Behind the rear panel of an indoor robot a 2 W LED bar shines out through a row of slots, 8 mm high and 164 mm long overall, and the single LEDs mustn't show. The part that spreads the light lies flat between panel and bar, on two M3 studs 180 mm apart, centred on the slots. The studs are 10 mm long, with a 4.5 mm flange 1 mm high at the root, and also have to take the bar's 2 mm lugs and 4 mm nuts. The panel's flat is almost 26 mm wide there and 197 mm long at its shorter edge. One per robot, 300 a year.

Opal acrylic scatters the light and cuts cleanly on a laser, so a plain strip needs no tool. Two watts hardly warm it.

Thickness comes from the studs: 10 mm less 2 for the lugs and 4 for the nut leaves 4. I take 3 mm, which leaves the nut a full grip with a millimetre of thread to spare.

The strip is 192 × 16 mm. That covers the 8 mm slots by 4 mm above and below, so no bare light escapes at the edges, and it stays clear of the panel's bends. The two holes are 5 mm, to drop over the studs' 4.5 mm flanges; with 3 mm holes the strip would ride on the flanges and stand off the panel. The corners have 2 mm radii.

The model, in build123d:

```python
"""Rear diffuser."""

from build123d import *

REAR_LIGHT = 96
LIGHT_STUD = 42  # from the middle slot's end to the stud
DIFFUSER_T = 3
LIGHT_BAR_H = 16
FORE = (1, 0, 0)
SIDES = (1, -1)  # left, right


def pair(pitch, centre=(0, 0), along=FORE):
    return [(centre[0] + s * along[0] * pitch / 2, centre[1] + s * along[1] * pitch / 2) for s in SIDES]


length = REAR_LIGHT

with BuildPart() as strip:
    with BuildSketch():
        RectangleRounded(length + 2 * LIGHT_STUD + 12, LIGHT_BAR_H, 2)
        with Locations(pair(length + 2 * LIGHT_STUD)):
            Circle(2.5, mode=Mode.SUBTRACT)
    extrude(amount=DIFFUSER_T)

result = strip.part
```
